- The right half, facing forward, of a drone battery's case, split along its middle plane. It is never reopened.
- Datum: x from the split, y from the front face, z from the underside.
- Other half: a lip 1 thick and 1.2 high, set 1.2 in from the outside.
- Contents: cells 43.2 x 128 x 59, 625 g, from y = 21, z = 3.2; circuit board 44.6 wide, 1.6 thick, at y = 14.4 to 16, z = 6 to 62. The board takes the plug's push and pull.
- Front openings on the split: plug 8.2 x 15.8 at z = 15; 4 mm guide pin at z = 29.
- Top: charge gauge 20.6 x 57.6, centred on y = 56.
- Below: a dovetail groove with 45 degree flanks, 8.1 wide at its neck and 13.3 at z = -3.5. From y = 134 it widens to a plain channel, 19 wide at its end, y = 152. Sponge lifts the pack with 30 N. A latch catches at y = 148.
- The pack is drawn out aft by hand and goes in one way only.
- Packs stand 50 apart.
- Outdoors; 400 a year.

Lithium cells call for a flame-retardant case that survives drops, so I use PC-ABS V0. The thin box has ribs, a rebate and half a dovetail, and 400 a year repay a mould.

Walls are 2.2 mm with 1 degree of draft from the split. The half is 24.75 mm deep, which leaves 0.5 mm between packs. A rebate 1.3 mm deep takes the other half's lip with 0.1 mm of clearance, for ultrasonic welding. Between flat faces nothing would start the melt, so the weld would be patchy and could open in a drop. The rebate's floor therefore has a pointed ridge 0.5 mm high, 0.6 mm wide at its foot and 0.05 mm at its tip, 1.7 mm in from the outside, all along the seam except at the openings. Its section of 0.16 mm² fills the 0.1 mm gap under the 1 mm lip, which takes 0.1 mm²; the rest has room in the clearance beside the lip.

The openings all lie on the split, so the mould needs no slides. The ends of the plug's and the pin's openings and of the gauge's recess lean 3 degrees, because the tool's halves shut on each other there. Ribs 1.3 mm thick form a slot that grips the board's edge, so the plug's force goes into the case and not into the cells.

Without draft the ribs, the ends of the rail and its heel, and the ends of the gauge's window inside its recess would drag. The ribs and the rail have 1 degree, which takes 0.05 mm off each side of a rib's tip and 0.1 mm off each end of the heel. The window's ends have 3 degrees, because the tool's halves shut on each other there too. At both ends of that window a skin of only 0.3 mm would be left between the recess and the rebate, and it might not fill. So the recess opens into the rebate there. The other half's lip lies under the gap, 0.4 mm below the recess's floor, and the gauge's glue fills that step.

The rail is pointed in front. Its last 4 mm are full width, too wide for the groove's neck, so a pack can't enter backwards. A hook on the back, 14 mm deep, gives the fingers a hold.

The part in CadQuery (millimetres):

```python
"""Right case half, drawn where it sits along the aircraft, whose nose points to -y.

x = 0 is the split; the front face is at y = -24 and the underside at z = 301. It is built as a left half and mirrored to -x at the end.
"""

import math
import cadquery as cq

BATTERY_W = 49.5
BATTERY_Y = -24
BATTERY_L = 154
BATTERY_TOP = 374
BATTERY_Z = 301
CASE_WALL, CASE_R, DRAFT, LIP_T, LIP_H = 2.2, 2.5, 1, 1, 1.2
SHUT_OFF = 3  # the ends of each seam_notch lean so far, since the mould's halves shut on each other there
RAIL_NECK = 3
RAIL_H = 3.5
RAIL_END = 124
RAIL_NOSE, RAIL_HEEL = 10, 4  # its front is pointed; its back is too wide for the groove, so a pack goes in one way only
GUIDE_D = 4
GUIDE_Z = 330
GRIP_Z, GRIP_OUT, GRIP_DROP, GRIP_T, GRIP_HALF = 366, 14, 9, 2.6, 18  # finger hook on the back
GAUGE_Y, GAUGE_W, GAUGE_L, GAUGE_SINK, GAUGE_LEDGE = 32, 21, 58, 0.8, 2
PLUG_Z = 316
PLUG_W = 8.2
PLUG_H = 15.8
CARD_H = 56
CARD_Z = 307
CARD_Y = -8
CARD_T = 1.6
CARD_RIB, CARD_GRIP, CARD_PLAY = 1.3, 3, 0.1  # it stands in a slot in each half of the case
RIDGE_H, RIDGE_W, RIDGE_TIP = 0.5, 0.6, 0.05  # on the rebate's floor; it melts first and starts the weld


def case_side(inset):
    """A battery seen from the side."""
    return (
        cq.Sketch()
        .push([(BATTERY_Y + BATTERY_L / 2, (BATTERY_Z + BATTERY_TOP) / 2)])
        .rect(BATTERY_L - 2 * inset, BATTERY_TOP - BATTERY_Z - 2 * inset)
        .reset()
        .vertices()
        .fillet(max(CASE_R - inset, 1))
    )


def card_side(play):
    """The circuit board seen from the side, with play all round."""
    return (
        cq.Sketch()
        .push([(CARD_Y - CARD_T / 2, CARD_Z + CARD_H / 2)])
        .rect(CARD_T + 2 * play, CARD_H + 2 * play)
    )


def grip_side(inset):
    """The finger hook seen from the side."""
    back, out = BATTERY_Y + BATTERY_L - 1 + inset, BATTERY_Y + BATTERY_L + GRIP_OUT - inset
    top, bottom = GRIP_Z - inset, GRIP_Z - GRIP_DROP + inset
    under, inner = GRIP_Z - GRIP_T + inset, BATTERY_Y + BATTERY_L + GRIP_OUT - GRIP_T + inset
    bevel = 1.5 - inset * (1 - math.tan(math.radians(22.5)))
    return cq.Sketch().polygon([
        (back, top),
        (back, under),
        (inner, under),
        (inner, bottom),
        (out, bottom),
        (out, top - bevel),
        (out - bevel, top),
        (back, top),
    ])


def tapered(outline, *ends):
    """A solid lofted between two outlines. Each end gives x, then the outline's value."""
    sides = [outline(value).moved(cq.Location((0, 0, x))) for x, value in ends]
    return cq.Workplane("YZ").placeSketch(*sides).loft()


def rib(outline, root, tip):
    """A closed rib that thins toward its tip. Root and tip each give x, then the outline's value outside and inside the rib."""
    outside, inside = [tapered(outline, (tip[0], tip[k]), (root[0], root[k])) for k in (1, 2)]
    return outside.cut(inside)


def case_rail():
    """The left half of the dovetail, with its pointed nose and its heel."""
    half, low, front = RAIL_NECK + RAIL_H - 0.6, BATTERY_Z - RAIL_H, BATTERY_Y + 4
    slope = math.tan(math.radians(DRAFT))  # of both ends and of the heel
    rail = (
        cq.Workplane("XZ", origin=(0, RAIL_END, 0))
        .polyline([(0, BATTERY_Z + 0.5), (0, low), (half, low + 0.1), (half, low + 0.6), (RAIL_NECK - 0.5, BATTERY_Z + 0.5)])
        .close()
        .extrude(RAIL_END - front)
    )
    heel = (
        cq.Workplane("XY", origin=(0, 0, low + 0.6))
        .polyline([(0, RAIL_END - RAIL_HEEL), (half, RAIL_END - RAIL_HEEL + half * slope), (half, RAIL_END), (0, RAIL_END)])
        .close()
        .extrude(RAIL_H - 0.1)
    )
    ends = (
        cq.Workplane("XY", origin=(0, 0, low))
        .polyline([(0, front), (0, front - 1), (half, front - 1), (half, front + RAIL_NOSE), (RAIL_NECK - 1, front + (RAIL_NECK - 1) * slope)])
        .close()
        .polyline([(0, RAIL_END), (half, RAIL_END - half * slope), (half, RAIL_END + 1), (0, RAIL_END + 1)])
        .close()
        .extrude(RAIL_H + 0.5)
    )
    return rail.union(heel).cut(ends)


def case_block(wall):
    """The left half of a battery with its draft: solid, or the room inside a wall."""
    depth = BATTERY_W / 2 - wall
    block = (
        tapered(case_side, (0, wall), (depth, wall + depth * math.tan(math.radians(DRAFT))))
        .faces(">X")
        .edges()
        .fillet(0.8 if wall else 1.2)
    )
    if not wall:
        hook = tapered(grip_side, (0, 0), (GRIP_HALF, GRIP_HALF * math.tan(math.radians(DRAFT))))  # finger hook
        block = block.union(case_rail()).union(hook)
    return block


def seam_notch(width, length):
    """The left half of an opening in the seam, through the lip: x from the seam, y along it. It widens toward the seam."""
    lean = (width / 2 + LIP_H) * math.tan(math.radians(SHUT_OFF))
    return cq.Sketch().polygon([
        (-LIP_H, -length / 2 - lean),
        (width / 2, -length / 2),
        (width / 2, length / 2),
        (-LIP_H, length / 2 + lean),
        (-LIP_H, -length / 2 - lean),
    ])


def case_openings():
    """Outline and depth of the gauge's recess and window, the plug's window and the guide pin's, each on the face that it opens in."""
    top, rebate = cq.Workplane("XY", origin=(0, GAUGE_Y, BATTERY_TOP)), 2 * (LIP_H + 0.1)
    plug = cq.Workplane("XZ", origin=(0, BATTERY_Y, PLUG_Z))
    guide = cq.Workplane("XZ", origin=(0, BATTERY_Y, GUIDE_Z))
    return [(top.placeSketch(seam_notch(GAUGE_W, GAUGE_L)), GAUGE_SINK),
            (top.placeSketch(seam_notch(GAUGE_W - 2 * GAUGE_LEDGE, GAUGE_L - 2 * GAUGE_LEDGE)), CASE_WALL + 1),
            # the recess opens into the rebate, where a skin of 0.3 would be left; the ends are in line with the recess's
            (top.placeSketch(seam_notch(rebate, GAUGE_L + (GAUGE_W - rebate) * math.tan(math.radians(SHUT_OFF)))), CASE_WALL - LIP_T),
            (plug.placeSketch(seam_notch(PLUG_W + 0.8, PLUG_H + 0.8)), CASE_WALL + 1),
            (guide.placeSketch(seam_notch(GUIDE_D + 0.2, GUIDE_D + 2)), CASE_WALL + 1)]


half = case_block(0).cut(case_block(CASE_WALL))

floor, lean = BATTERY_W / 2 - CASE_WALL, CARD_GRIP * math.tan(math.radians(DRAFT))
half = half.union(rib(card_side, (floor, CARD_PLAY + CARD_RIB, CARD_PLAY),
                      (floor - CARD_GRIP, CARD_PLAY + CARD_RIB - lean, CARD_PLAY + lean)))  # the board's slot, which takes the push and pull of the plug

rebate = cq.Workplane("YZ").placeSketch(case_side(CASE_WALL - LIP_T - 0.1)).extrude(LIP_H + 0.1)
half = half.cut(rebate)

middle = CASE_WALL - LIP_T / 2  # of the other half's lip
half = half.union(rib(case_side, (LIP_H + 0.1, middle - RIDGE_W / 2, middle + RIDGE_W / 2),
                      (LIP_H + 0.1 - RIDGE_H, middle - RIDGE_TIP / 2, middle + RIDGE_TIP / 2)))  # the weld's ridge

for outline, depth in case_openings():
    half = half.cut(outline.extrude(-depth))

result = half.mirror("YZ")
```
